A hand knob screws down on a centrifuge lid, and this ring lies between them so that the knob turns easily; 300 are needed a year. The knob's 17.9 mm stem passes through an 18.2 mm hole in the lid, the lid is flat round it to 32.8 mm across, the knob's flat reaches 45 mm, and the two faces must stay more than 1 mm apart under up to 2.4 kN. A second knob above presses on the first through its own slippery ring, which rubs at 7.3 mm mean radius under 1.9 kN, and undoing that one must not drag the first round. Ethanol, detergent and steam at 121 °C reach the ring.

Two demands pull against each other: the knob should turn easily, yet this ring must drag harder than the one above it. PTFE gives the low friction and stands ethanol and steam. The drag is then set by the diameter.

At 29 mm outside and 18.2 mm inside, the ring rubs at a mean radius of 12.0 mm. That is 1.6 times the upper ring's 7.3 mm, so for the same load the upper one slips first. The outside also stays on the lid's 32.8 mm flat.

The area is 400 mm², so 2.4 kN presses with 6 MPa, which is modest for PTFE. The ring is 2 mm thick and keeps the faces apart with 1 mm to spare. It is turned from bar with both sides faced, which needs no tooling for 300 a year.

The model, in OpenSCAD:

```openscad
// Thrust washer.

$fn = 96;

lid_bore = 18.2;
washer_d = 29;
washer_t = 2;
outer = washer_d;
inner = lid_bore;
t = washer_t;

linear_extrude(height = t)
    difference() {
        circle(d = outer);
        circle(d = inner);
    }
```
